At each end of a press brake's back gauge, this part is fixed to an upright carriage face and guides a post that lifts the finger beam by 150 mm. The post's axis is 40 mm from that face; its ground shank, 39.96 x 165 mm, has its top between 0 and 150 mm below the datum, which is the level where a bronze nut turns on its 60 mm collar and must not lift. Below its collar the nut has a skirt 53.8 x 16 mm with a groove 6.2 mm wide at mid-height; an M8 lever must lock the post at any height, and at one end of the gauge a handwheel's bar is fastened 35 mm from the axis, opposite the carriage. The drive can push the fingers with 6 kN at its peak, mostly on one post, 136 to 286 mm above the datum; 300 a year.

Guided length decides this part. I make the block 255 mm high, so that 105 mm of the shank is still in the bore when the post is lowest. A 6 kN push then acts 338 mm from the middle of that length, and the edge pressure is about 6,000 / (40 x 105) + 6 x 6,000 x 338 / (40 x 105²) = 29 N/mm², for a moment only.

Ductile iron GJS-600 runs against the steel post without a bush, as its graphite helps to lubricate. The 40 mm bore is cut from both ends and honed, with 0.04 mm of play.

At the top, a 54 mm recess takes the nut's skirt. An M6 screw from the side reaches into the groove and keeps the nut down. The M8 lock thread lies 157 mm below the top, the one zone where the shank passes at every height.

Four M8 screws go right through to the carriage. Both ends use the same milled block, turned round, so one has two spare threads for the handwheel's bar.

By themselves, the four screws don't hold the peak push. With the post up, 6 kN acts 373 mm above their middle, which makes 2.2 kN m, and in class 8.8 their friction holds only about 4 x 17 kN x 0.15 x 52 mm = 0.5 kN m. The block would turn in its 9 mm holes and shift the fingers by over 3 mm. So two hardened dowel pins, 10 m6 x 40 mm, lock it to the carriage: one 70 mm below the top and 29 mm to one side of the axis, the other 190 mm below and 29 mm to the other side. They are 133 mm apart, and the push acts 416 mm above their middle. Even without friction, the harder loaded pin carries about 21.5 kN. That is 270 N/mm² in shear, which a hardened pin bears well, and 120 N/mm² on the carriage's mild steel, about half its yield point.

I ask the carriage's designer for the two 10 mm holes through its 20 mm plate, placed alike on both carriages as seen from the block. They are reamed from the carriage's back and 25 mm on into the block, with both screwed together on the bench, before the carriage goes onto its rail blocks, as one of these lies right behind the upper pin. The block then comes off, since it covers screws of the carriage, and goes back on with its pins, which stand out 18 mm. From then on the two stay a pair.

The model, in build123d:

```python
"""Post housing, in the machine's coordinates: the datum, its top, is z = 800; the post's axis is x = 1160, y = 1150, and the carriage's face x = 1200."""

from build123d import *

X, Y, Z = Vector(1, 0, 0), Vector(0, 1, 0), Vector(0, 0, 1)
CUT = Mode.SUBTRACT
SIDES = (-1, 1)  # left, right


def about(middle, width):
    return middle - width / 2, middle + width / 2


def block(x, y, z, mode=Mode.ADD):
    """A box between two limits on each axis."""
    with Locations(tuple(sum(span) / 2 for span in (x, y, z))):
        Box(*(abs(b - a) for a, b in (x, y, z)), mode=mode)


def rounds(starts, way, d, length, mode=Mode.ADD):
    """Round bosses, or holes, that run from each start along way."""
    with Locations(*[Plane(Vector(start), z_dir=way).location for start in starts]):
        Cylinder(d / 2, length, align=(Align.CENTER, Align.CENTER, Align.MIN), mode=mode)


SHEET = 2  # covers; every bend has an inside radius of one thickness
PITCH = {4: 0.7, 5: 0.8, 6: 1, 8: 1.25, 10: 1.5, 12: 1.75, 16: 2, 20: 2.5, 24: 3, 30: 3.5}
CLEAR = {4: 4.5, 5: 5.5, 6: 6.6, 8: 9, 10: 11, 12: 13.5, 16: 17.5, 20: 22, 24: 26, 30: 33}
HEAD = {4: 7, 5: 8.5, 6: 10, 8: 13, 10: 16, 12: 18, 16: 24, 20: 30, 24: 36}
CAP = "ISO4762"
SUNK = "ISO10642"
GRUB = "ISO4026"


class Screws:
    """A pattern of like screws. at: under their heads; way: where they point; grip: what they pass before their thread; sunk: depth of the counterbore."""

    def __init__(self, standard, d, length, grip, way, at, sunk=0):
        self.standard, self.d, self.length, self.grip, self.way, self.at, self.sunk = standard, d, length, grip, way, at, sunk

    def past(self, depth):
        return [Vector(p) + self.way * depth for p in self.at]


def clearance(*patterns):
    for s in patterns:
        rounds(s.at, s.way, CLEAR[s.d], s.grip, CUT)
        if s.sunk:
            rounds(s.at, -s.way, HEAD[s.d] + 2, s.sunk, CUT)
        if s.standard == SUNK:
            with Locations(*[Plane(Vector(p), z_dir=s.way).location for p in s.past(-0.2)]):
                Cone(1.12 * s.d + 0.2, 0, 1.12 * s.d + 0.2, align=(Align.CENTER, Align.CENTER, Align.MIN), mode=CUT)


def tapped(*patterns, through=0):
    for s in patterns:
        rounds(s.past(s.grip), s.way, s.d, through or s.length - s.grip + 2 * PITCH[s.d], CUT)


class Bores:
    """Like holes, plain or to be threaded. at: their mouths; way: into the piece."""

    def __init__(self, d, depth, way, at):
        self.d, self.depth, self.way, self.at = d, depth, way, at

    def places(self, depth=0):
        return [Plane(Vector(p) + self.way * depth, z_dir=-self.way).location for p in self.at]


def bores(*each):
    for holes in each:
        rounds(holes.at, holes.way, holes.d, holes.depth, CUT)


FRAME_X, FRAME_T = 1330, 60  # side frames and cylinders
FRAME_IN, FRAME_OUT = about(FRAME_X, FRAME_T)
FRAME_TOP = 2440
THROAT = 410
BLOCK_TOP = 40
SCALE_FRAME_X = (1388, 1403)
SCALE_Y = 205
SCALE_HEAD_Z = 1550
LINK_X = (1406, 1421)
SCALE_ROD = 80
LINK_Z = SCALE_HEAD_Z - SCALE_ROD
GAUGE_PLATE_X = FRAME_IN - 20
GAUGE_RIB = 20
GAUGE_Y = 1150
GAUGE_CARRIAGE_X = GAUGE_PLATE_X - GAUGE_RIB - BLOCK_TOP
GAUGE_POST_X, GAUGE_POST_D, POST_HOUSING_X, POST_HOUSING_Z = 1160, 40, (1125, GAUGE_CARRIAGE_X - 20), (545, 800)
POST_HOUSING_SCREWS = Screws(CAP, 8, 90, 75, X, [(POST_HOUSING_X[0], y, z) for y in about(GAUGE_Y, 58) for z in (670, 755)])
GAUGE_DOWN = 60
GAUGE_UP = 90
POST_SHOULDER = POST_HOUSING_Z[1] - GAUGE_UP
NUT_COLLAR = (60, 4)
NUT_SKIRT, NUT_GROOVE = (GAUGE_POST_D + 1, 53.8, 16), (49, 6.2)  # the nut reaches into its housing, where a screw in its groove holds it down: bore, outside, length; diameter, width
SKIRT_ROOM = Bores(NUT_SKIRT[1] + 0.2, NUT_SKIRT[2] + 0.5, -Z, [(GAUGE_POST_X, GAUGE_Y, POST_HOUSING_Z[1])])
NUT_KEEPER = Screws(GRUB, 6, 16, 0, -Y, [(GAUGE_POST_X, GAUGE_Y + NUT_GROOVE[0] / 2 + 16.2, POST_HOUSING_Z[1] - NUT_SKIRT[2] / 2)])  # set with thread lock
NUT_KEEPER_THREAD = Bores(NUT_KEEPER.d, 14, -Y, [(GAUGE_POST_X, GAUGE_Y + 40, NUT_KEEPER.at[0][2])])
HEIGHT_PULLEY_Z = POST_HOUSING_Z[1] + NUT_COLLAR[1]
CRANK_BAR_X = (POST_HOUSING_X[0] - 30, POST_HOUSING_X[0])
CRANK_BAR_Z = (HEIGHT_PULLEY_Z - 35.1, HEIGHT_PULLEY_Z - 0.1)
CRANK_BAR_SCREWS = Screws(CAP, 8, 45, CRANK_BAR_X[1] - CRANK_BAR_X[0], X, [(CRANK_BAR_X[0], y, sum(CRANK_BAR_Z) / 2) for y in about(GAUGE_Y, 58)])
POST_BORE = Bores(GAUGE_POST_D, POST_HOUSING_Z[1] - POST_HOUSING_Z[0], Z, [(GAUGE_POST_X, GAUGE_Y, POST_HOUSING_Z[0])])
POST_LOCK_THREAD = Bores(8, GAUGE_POST_X - POST_HOUSING_X[0], X, [(POST_HOUSING_X[0], GAUGE_Y, POST_SHOULDER - GAUGE_DOWN - 7)])  # meets the shank at every height
POST_HOUSING_PINS = Bores(10, 25, -X, [(POST_HOUSING_X[1], GAUGE_Y + y, POST_HOUSING_Z[1] - down) for y, down in ((29, 70), (-29, 190))])  # H7, reamed together with the carriage, for dowel pins 10 x 40 that take the fingers' push
HOOD_Z = (1922, 2737)
FASCIA_Z = (2180, 2720)
NOTCH_Z = 2280
LAMP_LONG = 1720
LAMP_Y = (-85, -55)
LAMP_ENTRY = Bores(12, SHEET, Z, [(30 - LAMP_LONG / 2, sum(LAMP_Y) / 2, NOTCH_Z)])
BOSS_HIGH = 15  # welded bosses, tapped M8
CABINET_Y = (620, 1420)
CABINET_Z = (880, 2080)
CABINET_DEEP = 278
CABINET_DOOR_DEEP = 20
CABINET_FACE = -FRAME_OUT - CABINET_DEEP - 2 - CABINET_DOOR_DEEP
CABINET_MOUTH = -FRAME_OUT - CABINET_DEEP
MOUNT_T = 3
MOUNT_FACE = -FRAME_OUT - SHEET - BOSS_HIGH - MOUNT_T


def on_cabinet(y, z, x=CABINET_FACE):
    return Plane((x, y, z), x_dir=-Y, z_dir=-X).location


class Module:
    """What clips onto a rail. wide: along it; ways: wire entries in its upper and in its lower side."""

    def __init__(self, wide, high, deep, ways):
        self.wide, self.high, self.deep, self.ways = wide, high, deep, ways


MODULES = {"End clip": Module(9.5, 48, 35, 0), "Terminal strip": Module(31.2, 48, 47, 6), "Valve terminals": Module(72.8, 48, 47, 14), "Supply terminals": Module(51, 48, 47, 5), "Motor terminals": Module(40.8, 48, 47, 4),
           "Pump breaker": Module(54, 85, 74, 3), "Pump contactor": Module(55, 114, 135, 4), "Soft starter": Module(45, 125, 120, 4), "Crowning breaker": Module(45, 97, 92, 3),
           "Crowning contactor": Module(45, 58, 78, 4), "Drive breaker": Module(18, 85, 74, 1), "Supply breaker": Module(18, 85, 74, 1), "Power supply": Module(85, 125, 130, 6),
           "Circuit protector": Module(36, 90, 80, 4), "Safety controller": Module(135, 100, 115, 25), "Axis controller": Module(130, 100, 80, 17), "Valve amplifier": Module(110, 100, 80, 18)}
RAIL_ROWS = {1050: ["Terminal strip"] * 11 + ["Supply terminals"], 1295: ["Circuit protector", "Safety controller", "Axis controller", "Valve amplifier"],
             1590: ["Drive breaker", "Supply breaker", "Power supply", "Crowning contactor", "Crowning contactor", "Crowning breaker", "Soft starter", "Pump contactor", "Pump breaker"],
             1850: ["Terminal strip"] * 2 + ["Valve terminals"] * 2 + ["Terminal strip", "Motor terminals"]}  # height of the rail -> what it carries, from the front of the machine backward
DIN_RAIL_Y = 1030
DUCT_Z = (1155, 1435, 1745)
TERMINAL_RAILS, DUCTS = [[Plane((MOUNT_FACE, DIN_RAIL_Y, z), x_dir=Y, z_dir=-X).location for z in heights] for heights in (RAIL_ROWS, DUCT_Z)]
SERVO_DRIVE = on_cabinet(722, 1590, MOUNT_FACE)
BOND_GLAND = Plane((-FRAME_OUT - 60, CABINET_Y[0] + 42, CABINET_Z[0]), z_dir=-Z).location  # for the frame's earth wire


def rail_row(k):
    """Names and places of what the k-th rail carries, between two end clips."""
    names = ["End clip", *list(RAIL_ROWS.values())[k], "End clip"]
    widths = [MODULES[name].wide for name in names]
    return [(name, TERMINAL_RAILS[k] * Pos(sum(widths[:n]) + (widths[n] - sum(widths)) / 2, 0, 2)) for n, name in enumerate(names)]


def clipped(name):
    return [place for k in range(len(RAIL_ROWS)) for other, place in rail_row(k) if other == name]


def entry(place, rank=0):
    """The gland in the cabinet's floor or roof that lines up with a place on the mounting plate; glands stand in two ranks."""
    upper = place.position.Z > max(DUCT_Z)
    return Plane((MOUNT_FACE - 50 - 40 * rank, place.position.Y, CABINET_Z[upper]), z_dir=Z if upper else -Z).location


CABINET_GLANDS = [entry(strip, k % 2) for k, strip in enumerate(clipped("Terminal strip"))] + [BOND_GLAND] + [entry(SERVO_DRIVE * Pos(x, 0, 0), 1) for x in about(0, -40)]
ties = {}  # name -> the copy that its mount sticks on, and the mount's place


def stick(name, on, at, out, along):
    ties[name] = on, Plane(at, x_dir=along, z_dir=out).location


for s, hand in zip(SIDES, ("left", "right")):
    n, frame = (3 + s) // 2, f"{hand.title()} side frame-1"
    stick(f"{hand} link", f"Scale link-{n}", (s * LINK_X[1], 110, LINK_Z + 15), X * s, -Z)
    stick(f"{hand} scale", f"Scale frame-{n}", (s * SCALE_FRAME_X[1], SCALE_Y + 52, 1620), X * s, Z)
    for name, z in (("high", 1300), ("low", 760)):
        stick(f"{hand} throat {name}", f"Scale frame-{n}", (s * SCALE_FRAME_X[1], THROAT + 55, z), X * s, -Z)
    for name, y, z, along in (("rear", 1400, 200, Z), ("middle", 1000, 470, -Y)):
        stick(f"{hand} {name}", frame, (s * FRAME_IN, y, z), X * -s, along)
    stick(f"{hand} top", frame, (s * FRAME_X, 640, FRAME_TOP), Z, Y)
stick("fascia", "Fascia-1", (LAMP_ENTRY.at[0][0], LAMP_Y[0], FASCIA_Z[1] - SHEET), -Z, Y)
for name, x in (("inner", -1020), ("outer", -1380)):
    stick(f"hood {name}", "Hood top-1", (x, 20, HOOD_Z[1] - SHEET), -Z, -X)
stick("lamp", "Left side frame-1", (-FRAME_OUT, 740, 2340), -X, Y)
stick("pendant", "Left side frame-1", (-FRAME_OUT, 545, 2070), -X, Z)
for name, place in zip(("servo encoder", "servo motor"), CABINET_GLANDS[-2:]):
    stick(name, "Mounting plate-1", (MOUNT_FACE, place.position.Y, 1220), -X, Z)
stick("drive", "Mounting plate-1", (MOUNT_FACE, 745, DUCT_Z[2]), -X, Y)
stick("wall", "Cabinet-1", (CABINET_MOUTH + 80, CABINET_Y[1] - SHEET, 1060), -Y, Z)
for name, y, z in (("door", 1365, 1530), ("fan", 1235, 1400)):
    stick(name, "Cabinet door-1", (CABINET_FACE + SHEET, y, z), X, Z)

with BuildPart() as housing:
    block(POST_HOUSING_X, about(GAUGE_Y, 80), POST_HOUSING_Z)
    bores(POST_BORE, POST_LOCK_THREAD, SKIRT_ROOM, NUT_KEEPER_THREAD, POST_HOUSING_PINS)
    clearance(POST_HOUSING_SCREWS)
    tapped(CRANK_BAR_SCREWS)

result = housing.part
```
